Four joints hold the frame of a toy plow together, and one rivet should suit them all.

Each joint is two steel sheets, 1.5 mm thick, lying face to face, with 3.15 mm holes in line. Call the outer sheet's outside face the datum: the joint's plane is 1.5 mm in, and the inner face 3 mm in. The joint must never work loose or turn into a hinge.

If the plow gets stuck and the child tugs, a single joint may see the full 70 N in shear. The outside is where small hands hold the toy, so it must be smooth there. The frame is closed on a simple bench press, and enamelled afterwards. Yearly need: 200,000.

A semi-tubular rivet closes with a light press, which doesn't bend the frame. It is cold headed from C10C, soft enough for its tail to roll without splitting.

The shank is 3 mm, 0.15 mm under the hole. The tail has a 2 mm bore with a 0.5 mm wall, which rolls over to a ring 4.4 mm across on the inner sheet. The bore ends 0.6 mm short of the plane between the sheets, so the shear is taken by solid metal: 70 / 7.1 = 9.9 MPa.

Outside there is a low dome, 7 mm across and 1.3 mm high with a 0.4 mm rim, so hands find no edge to catch on. It also spreads the clamping over the sheet.

The model, in CadQuery:

```python
"""Frame rivet."""

import cadquery as cq

T = 1.5  # sheet of frame, levers and arms
HEAD_D, HEAD_H, HEAD_RIM = 7, 1.3, 0.4
FRAME_SHANK = 3
TUBE_WALL, BORE_DEPTH, CLINCH = 0.5, 0.6, 0.7
shank = FRAME_SHANK
grip = 2 * T
head = HEAD_D

r, bore = shank / 2, shank / 2 - TUBE_WALL
crown = HEAD_H - HEAD_RIM
dome_r = ((head / 2) ** 2 + crown**2) / (2 * crown)

rivet = (
    cq.Workplane("XZ")
    .moveTo(0, HEAD_H)
    .radiusArc((head / 2, HEAD_RIM), dome_r)
    .lineTo(head / 2, 0)
    .lineTo(r, 0)
    .lineTo(r, -grip)
    .lineTo(r + CLINCH, -grip)
    .threePointArc((r + 0.2, -grip - 0.55), (bore, -grip))
    .lineTo(bore, BORE_DEPTH - grip)
    .lineTo(0, BORE_DEPTH + 0.3 - grip)
    .close()
    .revolve(360, (0, 0, 0), (0, 1, 0))
)

result = rivet
```
